A robot figure's hollow arms hang beside its body, and this piece is the rear half of the left arm and, turned round, the front half of the right, so 120 are needed a year. It meets the opposite half on an upright plane across the robot, and the shoulder on a plane through 234 mm from the robot's centre and 588 mm above the floor that leans outward 15 degrees; there the arm is roughly 130 mm high and 177 deep, and a shoulder lip reaches 10 mm into it, 3.6 mm under the outer surface. The arm must stay within 425 mm of the robot's centre and at least 300 mm above the floor, look seamless once painted, and survive 150 N outward at its tip.

Large, thin and smooth, at 120 a year: I form it from ABS sheet with a 3 mm wall on a simple tool. The halves can then be bonded, filled and painted as one surface.

Forming needs a shape that releases. The half ends 6 mm short of the arm's widest line, so even at the edge the sides keep about 1 degree of draft or more, over a draw of about 115 mm. The edge on the other half is trimmed 0.09 mm short, and the one at the shoulder 0.1, to leave a bond line.

The wall is drawn as an even 3 mm, but forming leaves it thicker by the seam, up to 5 mm, and the shoulder's lip has room for only 3.6. Left so, the half could foul the lip by 1.4 mm. Before bonding I therefore have its inside ground down to 3 mm wherever it is thicker, and checked with a thickness caliper, which leaves 0.6 mm over the lip for adhesive. The ground band runs out to 12 mm from the plane of the shoulder opening, measured square to it, 2 mm past the lip's end. At the opening's lower end the wall runs aslant to that plane, so there it is about 26 mm along the inside.

The arm ends 364 mm above the floor. A pull of 150 N there acts 336 mm below the top of the shoulder opening and is held over its 130 mm height, so the lower lip sees about 390 N, shared by both halves. Its bond is to be tested. Two round grooves, 0.9 mm deep, run across the surface as panel lines.

The model, in CadQuery:

```python
"""Arm shell B."""

import math
import cadquery as cq

WALL = 3  # formed up to 5 thick by the seam; within 12 of the shoulder seam's plane, the inside is ground down to this
GLUE = 0.1
TRIM = 0.09
GROOVE_R, GROOVE_LIFT = 1.8, 0.9  # panel grooves: a round bead whose centre lies just off the skin
SEAM_SHIFT = 6  # each half ends this far short of its widest line, for draft
ARM_TIP_Z, ARM_TOP_Z, ARM_LEAN = 364, 745, 0.22
TIP_R = 0.01  # the tip is a tiny ring behind the seam, where it is cut away
ARM_ROWS = [  # root of the share of the height, inner x, outer x, half depth
    (0, 292, 292, 0), (0.25, 246, 349, 84), (0.5, 243, 384, 120), (0.7, 235, 370, 118), (0.87, 201, 313, 89), (1, 130, 222, 48)]
ARM_GROOVES = [  # degrees round the arm from its outer side, z
    [(192, 468), (180, 468), (160, 473), (135, 490), (110, 515), (85, 547), (58, 579), (30, 602), (0, 610), (-12, 610)],
    [(196, 398), (180, 398), (150, 398), (118, 399), (94, 405), (82, 423), (81, 460), (76, 494), (59, 515), (30, 527), (0, 533), (-12, 533)]]
SHOULDER = cq.Location((234, 0, 588), (0, 1, 0), 15)  # the shoulder seam is the YZ plane of this frame


def sin(a):
    return math.sin(math.radians(a))


def cos(a):
    return math.cos(math.radians(a))


def steps(first, last, count):
    return [first + (last - first) * k / (count - 1) for k in range(count)]


def through(rows, s):
    """The sizes at s, on the smooth curve through the rows."""
    weights = [math.prod((s - o[0]) / (r[0] - o[0]) for o in rows if o is not r) for r in rows]
    return [sum(w * r[k] for w, r in zip(weights, rows)) for k in range(1, len(rows[0]))]


def under(skin, t, z, depth):
    """The point that lies depth under a skin, square to it."""
    normal = (skin(t + 0.01, z) - skin(t - 0.01, z)).cross(skin(t, z + 0.01) - skin(t, z - 0.01)).normalized()
    return skin(t, z) + normal * depth


def section_of(skin, z, depth, flat=False):
    """A closed section of a skin; it starts behind the seam."""
    points = [under(skin, t, z, depth) for t in range(-90, 270, 15)]
    if flat:
        points = [cq.Vector(p.x, p.y, z) for p in points]
    edge = cq.Edge.makeSpline(points, periodic=True, parameters=list(range(len(points) + 1)))
    return cq.Wire.assembleEdges([edge])


def bead(skin, course, depth):
    """The tool of a panel groove; depth under the skin, the ridge that it leaves inside."""
    path = cq.Edge.makeSpline([under(skin, t, z, -GROOVE_LIFT) for t, z in course])
    circle = cq.Wire.makeCircle(GROOVE_R + depth, path.positionAt(0), path.tangentAt(0))
    return cq.Solid.sweep(circle, [], path)


def arm_skin(t, z):
    """The front of the left arm."""
    inner, outer, depth = through(ARM_ROWS, math.sqrt((z - ARM_TIP_Z) / (ARM_TOP_Z - ARM_TIP_Z)))
    return cq.Vector((outer + inner) / 2 + (outer - inner) / 2 * (cos(t) - ARM_LEAN * sin(t) ** 2), SEAM_SHIFT - depth * sin(t), z)


def tip_skin(t, z):
    """The ring at the tip of the arm."""
    return cq.Vector(ARM_ROWS[0][1] + TIP_R * cos(t), SEAM_SHIFT - TIP_R * sin(t), z)


def arm_body(depth, short=0):
    """The front half of the left arm, depth under its skin."""
    heights = [ARM_TIP_Z + (ARM_TOP_Z - ARM_TIP_Z) * s * s for s in steps(0.02, 1, 26)]
    tip = section_of(tip_skin, ARM_TIP_Z + depth, 0, flat=True)
    whole = cq.Solid.makeLoft([tip, *(section_of(arm_skin, z, depth, z == heights[-1]) for z in heights)])
    front = cq.Workplane("XZ", origin=(0, -short, 0)).rect(2000, 2000).extrude(500)
    return cq.Workplane(obj=whole).intersect(front)


def arm_form(depth):
    """The same with its grooves, in the frame of the shoulder seam."""
    form = arm_body(depth, TRIM)
    for course in ARM_GROOVES:
        form = form.cut(cq.Workplane(obj=bead(arm_skin, course, depth)))
    return cq.Workplane(obj=form.val().moved(SHOULDER.inverse))


def make_arm_shell_a():
    """The front of the left arm, and the back of the right."""
    outside = cq.Workplane("YZ", origin=(GLUE, 0, 0)).rect(2000, 2000).extrude(500)
    return arm_form(0).cut(arm_form(WALL)).intersect(outside)


part = make_arm_shell_a()

result = part.mirror("XZ")
```
